At the back of a 140 mm square servo motor, one piece must carry bearing, brake, resolver and connectors; 2,000 a year. The housing's rear face is the datum, with a 123 mm bore. The bearing, 47 × 14 mm, starts 3 mm behind it and must slide against a 2 mm spring. A 100 mm brake of 20 Nm is bolted to the front, its face at 1.5 mm, with three M5 on 76 mm and a 4 mm dowel. The resolver, 36.8 mm across, seats at 22 mm; two M3 clamps, 21.5 mm either side of the axis, grip its shoulder 11 mm further back. Two connectors stand on top, 72.5 mm above the axis, 23 mm either side and 16 mm back; each needs a 20 mm hole and four M3 on a 22.6 mm square. Four M5 tie rods end inside, under sealing washers: seen from behind, one is 36.5 mm right of the axis and 58 mm above it, and the others follow at quarter turns. A cover closes the rear at 43 mm with four M5 screws, one 41 mm left and 62 mm up, the others again at quarter turns. A 4 mm dowel in the housing, 41 mm right and 62 mm down, clocks the shield. Leads come through from the winding; earth ends here. IP54.

So many seats on one axis suit a casting: A356 in a gravity die, with 1 mm of stock where it is machined. The walls have 0.75° of draft outside and 1.6° inside.

A web closes the front and a rim 43 mm long surrounds the room for leads and resolver. The web is 4.5 mm thick behind the brake, whose recess centres it, so its screws only clamp. Three ribs, 7 mm wide and 10 mm high, tie the central boss to the rim.

The bearing bore is 47.02 mm, so the outer ring can slide. A lip of 34 mm bore, 3 mm thick, backs the spring, and the resolver seats on its other side.

The spigot of 122.93 mm centres the shield and has an O-ring groove. The tie rods' holes lie outside that ring, so the sealing washers under their nuts must keep the water out there. On top, a milled pad 2.5 mm above the frame gives both connectors one flat sealing face. Two curved windows at 51 mm radius, just under 10 mm wide in front and 9 mm behind, let power and signal leads through apart. A boss inside, faced bright, takes the earth screw.

CAD program (FreeCAD, mm):

```python
"""Rear shield. z = 0 is the housing's rear face; z points to the rear and y up.

Names that end in _X are stations from the mounting face at the front of the whole unit, where the housing's rear face is at 345.
"""

from math import cos, dist, radians, sin, tan
import FreeCAD as App
import Part
from FreeCAD import Vector

LEAD = 0.5
PLAY, FRAME_PLAY = 0.04, 0.07  # a pilot in its bore; the same where both are turned and over 100 across
DOWEL_PLAY = 0.1  # in the loose hole of a dowel that only clocks what a spigot centres
SLIDE = 0.02  # h6 and h7 seats that go together by hand
STOCK = 1  # on machined faces of the gravity die castings
DRAFT_OUT, DRAFT_IN = 0.75, 1.6  # degrees, on long walls of the die castings
REAR_BEARING = (20, 47, 14)
CLEAR = {3: 3.4, 4: 4.5, 5: 5.5, 6: 6.6, 8: 9, 10: 11}
PITCH = {3: 0.5, 4: 0.7, 5: 0.8, 6: 1, 8: 1.25, 10: 1.5}
TAP_DRILL = {3: 2.5, 4: 3.3, 5: 4.2, 6: 5, 8: 6.8, 10: 8.5}
CORD_GROOVE = (2.8, 1.55)
FRAME_W, FRAME_CORNER_D = 140, 185
ADAPTER_X, ADAPTER_L = 126.5, 57.5
MOTOR_PCD = 165
SHIELD_T = 11
HOUSING_L = 150
REAR_L = 43
FLUTE_R, EDGE_R = 10, 6
SPIGOT_L, SPIGOT_GROOVE_Z = 7, 2
HOUSING_REAR_D = 123  # the housing's bore at its rear face
TIE_AT = (36.5, 58)
FRAME_DOWEL, FRAME_DOWEL_AT = (4, 10), (41, -62)
REAR_RIB_W = 7
REAR_RIB_H = 10
REAR_WEB_T, REAR_WALL_T, REAR_BOSS_D, REAR_RING_D, REAR_BEARING_Z = 6, 5.8, 56, 115, 3
WAVE_L, REAR_LIP_D, REAR_LIP_T = 2, 34, 3
WINDOW_R = 51
WINDOW_W = 10
WINDOW_ARC = 24
WINDOW_ANGLES = (115, 65)
EARTH_AT = (-29, 27)
EARTH_Z = 16
EARTH_FACE_D = 12
PAD_W, PAD_FOOT_W, PAD_H, PAD_EDGE = 87, 96, 2.5, 1.5
COVER_SCREW_AT = (-41, 62)
COVER_BOSS_D = 10
COVER_TAP_L = 11
BRAKE_D = 100
BRAKE_RECESS = 1.5
BRAKE_PCD = 76
BRAKE_ANGLES = (90, 210, 330)
BRAKE_DOWEL_AT = (0, -BRAKE_PCD / 2)
RESOLVER_D = 36.8
RESOLVER_SEAT_L = 11
RESOLVER_SCREW_R = 21.5
RESOLVER_TAP_L = 9
CLEAT_HEEL = 0.5
PLUG_X = 361
PLUG_Y = 23
BASE_PITCH = 22.6
CABLE_HOLE_D = 20
BASE_TAP_L = 6
AXIS_H = FRAME_W / 2
MOTOR_X = ADAPTER_X + ADAPTER_L
HOUSING_X = MOTOR_X + SHIELD_T
REAR_X = HOUSING_X + HOUSING_L
REAR_LIP_Z = REAR_BEARING_Z + REAR_BEARING[2] + WAVE_L
RESOLVER_Z = REAR_LIP_Z + REAR_LIP_T
RESOLVER_TOP_Z = RESOLVER_Z + RESOLVER_SEAT_L - CLEAT_HEEL
PAD_Y = FRAME_W / 2 + PAD_H
PLUG_Z = PLUG_X - REAR_X
ORIGIN, X_AXIS, Z_AXIS = Vector(0, 0, 0), Vector(1, 0, 0), Vector(0, 0, 1)


def polar(r, angle):
    return r * cos(radians(angle)), r * sin(radians(angle))


def circle_of(pcd, angles=(0, 90, 180, 270)):
    return [polar(pcd / 2, a) for a in angles]


def pinwheel(x, y):
    return [(x, y), (-y, x), (-x, -y), (y, -x)]


def slope(length, angle):
    return length * tan(radians(angle))


def corners(section):
    """Points (radius, z) of a half section that is given by corners (diameter, z) and (diameter, z, chamfer)."""
    points, out = [(c[0] / 2, c[1]) for c in section], []
    for k, (corner, p) in enumerate(zip(section, points)):
        beside = (points[k - 1], points[(k + 1) % len(points)])
        out += [tuple(a + (b - a) * corner[2] / dist(p, q) for a, b in zip(p, q)) for q in beside] if len(corner) == 3 else [p]
    return out


def rounded(points):
    """A closed wire from corners (x, y) and (x, y, radius)."""
    tips = [Vector(p[0], p[1], 0) for p in points]
    bends = []
    for k, (p, tip) in enumerate(zip(points, tips)):
        if len(p) == 2:
            bends.append([tip])
            continue
        radius = p[2]
        back = (tips[k - 1] - tip).normalize()
        ahead = (tips[(k + 1) % len(tips)] - tip).normalize()
        half = back.getAngle(ahead) / 2
        inward = (back + ahead).normalize()
        bends.append([tip + back * (radius / tan(half)), tip + inward * (radius / sin(half) - radius), tip + ahead * (radius / tan(half))])
    edges = []
    for k, bend in enumerate(bends):
        edges.append(Part.LineSegment(bends[k - 1][-1], bend[0]).toShape())
        if len(bend) == 3:
            edges.append(Part.Arc(*bend).toShape())
    return Part.Wire(edges)


def revolved(points):
    """The solid of a half section (radius, z) about z."""
    face = Part.Face(rounded(points))
    face.rotate(ORIGIN, X_AXIS, 90)
    return face.revolve(ORIGIN, Z_AXIS, 360)


def turned(section):
    """A turned piece from its half section."""
    return revolved(corners(section))


def moulded(section):
    """The same for a cast or forged shape, whose third numbers are radii."""
    return revolved([(c[0] / 2, *c[1:]) for c in section])


def loft(lower, upper):
    return Part.makeLoft([lower, upper], True, True)


def groove(d, z, floor, width):
    """Corners of a groove in diameter d that starts at z; a negative width runs toward -z."""
    return [(d, z), (floor, z), (floor, z + width), (d, z + width)]


def hole_section(d, depth, lead=0.0, point=True):
    """A blind hole from z = 0 downward, with its lead-in and the drill's point."""
    mouth = [(d + 2 * lead, 0), (d, -lead)] if lead else [(d, 0)]
    return [(0, 0), *mouth, (d, -depth), (0, -depth - point * slope(d / 2, 20))]


def tapped_section(size, length, point=True):
    """A tapped blind hole; the drill goes two pitches deeper than the tap."""
    core, depth = TAP_DRILL[size], length + 2 * PITCH[size]
    return [(0, 0), (size, 0), (size, -length), (core, -length), (core, -depth), (0, -depth - point * slope(core / 2, 20))]


def cutters(section, placements):
    tool = turned(section)
    return [tool.transformed(p.toMatrix()) for p in placements]


def from_front(z, places):
    return [App.Placement(Vector(x, y, z), App.Rotation(X_AXIS, 180)) for x, y in places]


def from_rear(z, places):
    return [App.Placement(Vector(x, y, z), App.Rotation()) for x, y in places]


def from_pad(places):
    return [App.Placement(Vector(x, PAD_Y, z), App.Rotation(X_AXIS, -90)) for x, z in places]


def fluted_corners(inset=0.0, edge_r=EDGE_R):
    """The motor's outline: a square whose corners are fluted round the flange screws."""
    side, wall = FRAME_W / 2 - inset, polar(MOTOR_PCD / 2, 45)[0] - FLUTE_R - inset
    quarter = [(side, wall, edge_r), (wall, wall, FLUTE_R + inset), (wall, side, edge_r)]
    return [(*pinwheel(x, y)[k], r) for k in range(4) for x, y, r in quarter]


def fluted(z, inset=0.0, edge_r=EDGE_R):
    return rounded(fluted_corners(inset, edge_r)).translated(Vector(0, 0, z))


def dowel_hole(dowel, play=0):
    return hole_section(dowel[0] + play, dowel[1] / 2 + 1.5, 0.3)


TIES, COVER_SCREWS, BRAKE_SCREWS = pinwheel(*TIE_AT), pinwheel(*COVER_SCREW_AT), circle_of(BRAKE_PCD, BRAKE_ANGLES)
REAR_GROOVE = (-SPIGOT_GROOVE_Z, HOUSING_REAR_D - 2 * CORD_GROOVE[1], -CORD_GROOVE[0])
RESOLVER_SEAT_D = RESOLVER_D + PLAY
RESOLVER_SCREWS = circle_of(2 * RESOLVER_SCREW_R, (0, 180))
RIM_OUT = slope(REAR_L + STOCK, DRAFT_OUT)  # how far the rim's edges lie inside the housing's outline
RIM_IN = REAR_WALL_T - slope(REAR_L - REAR_WEB_T, DRAFT_IN)
BASE_SCREWS = [(side * PLUG_Y + x, PLUG_Z + z) for side in (-1, 1) for x, z in pinwheel(BASE_PITCH / 2, BASE_PITCH / 2)]
REAR_SHIELD = [(REAR_RING_D, -SPIGOT_L), (HOUSING_REAR_D - FRAME_PLAY, -SPIGOT_L, LEAD), *groove(HOUSING_REAR_D - FRAME_PLAY, *REAR_GROOVE)[::-1],
               (HOUSING_REAR_D - FRAME_PLAY, 0), (FRAME_CORNER_D, 0), (FRAME_CORNER_D, REAR_L), (BRAKE_PCD, REAR_L), (BRAKE_PCD, RESOLVER_TOP_Z),
               (RESOLVER_SEAT_D, RESOLVER_TOP_Z, LEAD), (RESOLVER_SEAT_D, RESOLVER_Z), (REAR_LIP_D, RESOLVER_Z), (REAR_LIP_D, REAR_LIP_Z),
               (REAR_BEARING[1] + SLIDE, REAR_LIP_Z), (REAR_BEARING[1] + SLIDE, BRAKE_RECESS, LEAD), (BRAKE_D + FRAME_PLAY, BRAKE_RECESS),
               (BRAKE_D + FRAME_PLAY, 0, 0.3), (REAR_RING_D, 0)]


def pad_outline(z):
    """The pad's flanks slope down and blend into the rounded edges of the flutes."""
    inset = slope(z + STOCK, DRAFT_OUT)
    foot, side, top = PAD_FOOT_W / 2 - inset, PAD_W / 2 - inset, PAD_Y + STOCK + RIM_OUT - inset
    outline = rounded([(-foot, PAD_Y - 7), (foot, PAD_Y - 7), (side, top, 2.5), (-side, top, 2.5)])
    return outline.translated(Vector(0, 0, z))


def rib_outline(z, inset=0.0):
    start, end, side = REAR_BOSS_D / 2 - 2 + inset, AXIS_H - REAR_WALL_T + 2 - inset, REAR_RIB_W / 2 - inset
    return rounded([(start, -side), (end, -side), (end, side), (start, side)]).translated(Vector(0, 0, z))


def window(z, angle, width):
    first, last = angle - WINDOW_ARC / 2, angle + WINDOW_ARC / 2
    inner, outer = WINDOW_R - width / 2, WINDOW_R + width / 2

    def at(r, a):
        return Vector(*polar(r, a), z)

    first_tip = at(WINDOW_R, first) + Vector(*polar(width / 2, first - 90), 0)
    last_tip = at(WINDOW_R, last) + Vector(*polar(width / 2, last + 90), 0)
    arcs = [Part.Arc(at(outer, first), at(outer, angle), at(outer, last)),
            Part.Arc(at(outer, last), last_tip, at(inner, last)),
            Part.Arc(at(inner, last), at(inner, angle), at(inner, first)),
            Part.Arc(at(inner, first), first_tip, at(outer, first))]
    return Part.Wire([arc.toShape() for arc in arcs])


def rear_shield_casting():
    front, rear, spigot, top = -STOCK, REAR_L + STOCK, -SPIGOT_L - STOCK, RESOLVER_TOP_Z + STOCK
    seat_d, recess = REAR_BEARING[1] - 2 * STOCK, BRAKE_RECESS - STOCK
    casting = loft(fluted(front), fluted(rear, slope(rear - front, DRAFT_OUT), EDGE_R - slope(rear - front, DRAFT_OUT)))
    casting = casting.fuse(loft(pad_outline(front), pad_outline(rear))).removeSplitter()
    casting = casting.cut(loft(fluted(REAR_WEB_T, REAR_WALL_T, 2), fluted(rear, RIM_IN, 2 + REAR_WALL_T - RIM_IN)))
    # each boss has its seam buried in the wall
    cover_boss = Part.makeCone(COVER_BOSS_D / 2 + 1, COVER_BOSS_D / 2, rear - REAR_WEB_T, Vector(*COVER_SCREWS[3], REAR_WEB_T))
    casting = casting.fuse([cover_boss.rotated(ORIGIN, Z_AXIS, a) for a in (0, 90, 180, 270)]).removeSplitter()
    casting = casting.fuse(Part.makeCone(5, 4.5, EARTH_Z + STOCK - REAR_WEB_T, Vector(*EARTH_AT, REAR_WEB_T))).removeSplitter()
    casting = casting.cut(moulded([(0, front), (BRAKE_D - 2 * STOCK, front), (BRAKE_D - 2 * STOCK - 0.4, recess), (seat_d - 3, recess),
                                   (seat_d - 3, REAR_WEB_T), (0, REAR_WEB_T)]))
    casting = casting.fuse(moulded([(REAR_RING_D - 2 * STOCK - 0.6, front), (REAR_RING_D - 2 * STOCK, spigot), (HOUSING_REAR_D + 2 * STOCK, spigot),
                                    (HOUSING_REAR_D + 2 * STOCK + 0.5, front)])).removeSplitter()
    casting = casting.fuse(moulded([(0, REAR_WEB_T), (REAR_BOSS_D + 8, REAR_WEB_T), (REAR_BOSS_D + 1, REAR_WEB_T + 0.5, 2), (REAR_BOSS_D, RESOLVER_Z, 2),
                                    (RESOLVER_D + 9, RESOLVER_Z + 1, 1.5), (RESOLVER_D + 8, top), (0, top)])).removeSplitter()
    resolver_boss = Part.makeCone(4.5, 4, top - RESOLVER_Z, Vector(-RESOLVER_SCREW_R, 0, RESOLVER_Z))
    casting = casting.fuse([resolver_boss.rotated(ORIGIN, Z_AXIS, a) for a in (0, 180)]).removeSplitter()
    rib = loft(rib_outline(REAR_WEB_T), rib_outline(REAR_WEB_T + REAR_RIB_H, slope(REAR_RIB_H, 3.5)))
    casting = casting.fuse([rib.rotated(ORIGIN, Z_AXIS, a) for a in (180, 270, 0)]).removeSplitter()
    casting = casting.cut(moulded([(0, recess), (seat_d, recess), (seat_d - 1.3, REAR_LIP_Z - STOCK, 0.8), (REAR_LIP_D - 2 * STOCK, REAR_LIP_Z - STOCK),
                                   (REAR_LIP_D - 2 * STOCK - 0.4, RESOLVER_Z + STOCK), (RESOLVER_D - 2 * STOCK - 1.2, RESOLVER_Z + STOCK),
                                   (RESOLVER_D - 2 * STOCK, top), (0, top)]))
    for angle in WINDOW_ANGLES:
        casting = casting.cut(loft(window(front, angle, WINDOW_W), window(REAR_WEB_T, angle, WINDOW_W - 1)))
    return casting.removeSplitter()


# the seam of the turned faces lies in a window
shield = rear_shield_casting().common(turned(REAR_SHIELD).rotated(ORIGIN, Z_AXIS, WINDOW_ANGLES[1])).removeSplitter()

# the connectors' pad is milled flat and its front edge chamfered
milled = [(PAD_Y - PAD_EDGE, 0), (PAD_Y + 2, 0), (PAD_Y + 2, REAR_L), (PAD_Y, REAR_L), (PAD_Y, PAD_EDGE)]
milled = Part.Face(Part.makePolygon([Vector(-PAD_W, y, z) for y, z in milled + milled[:1]]))
shield = shield.cut(milled.extrude(Vector(2 * PAD_W, 0, 0))).removeSplitter()

shield = shield.cut(cutters(hole_section(CABLE_HOLE_D, 11, point=False), from_pad([(side * PLUG_Y, PLUG_Z) for side in (-1, 1)])))
shield = shield.cut(cutters(tapped_section(3, BASE_TAP_L, point=False), from_pad(BASE_SCREWS)))
shield = shield.cut([Part.makeCylinder(CLEAR[5] / 2, SPIGOT_L + REAR_L + 2 * STOCK, Vector(x, y, -SPIGOT_L - STOCK))
                     for x, y in TIES + BRAKE_SCREWS])
shield = shield.cut(cutters(tapped_section(5, COVER_TAP_L), from_rear(REAR_L, COVER_SCREWS)))
shield = shield.cut(cutters(tapped_section(3, RESOLVER_TAP_L), from_rear(RESOLVER_TOP_Z, RESOLVER_SCREWS)))
shield = shield.cut(Part.makeCylinder(EARTH_FACE_D / 2, 2 * STOCK, Vector(*EARTH_AT, EARTH_Z)))  # faced bright for the earth lug
shield = shield.cut(cutters(tapped_section(4, RESOLVER_TAP_L), from_rear(EARTH_Z, [EARTH_AT])))
shield = shield.cut(cutters(dowel_hole(FRAME_DOWEL, DOWEL_PLAY), from_front(0, [FRAME_DOWEL_AT])))
shield = shield.cut(cutters(dowel_hole(FRAME_DOWEL), from_front(BRAKE_RECESS, [BRAKE_DOWEL_AT])))

result = shield.removeSplitter()
Part.show(result)
```
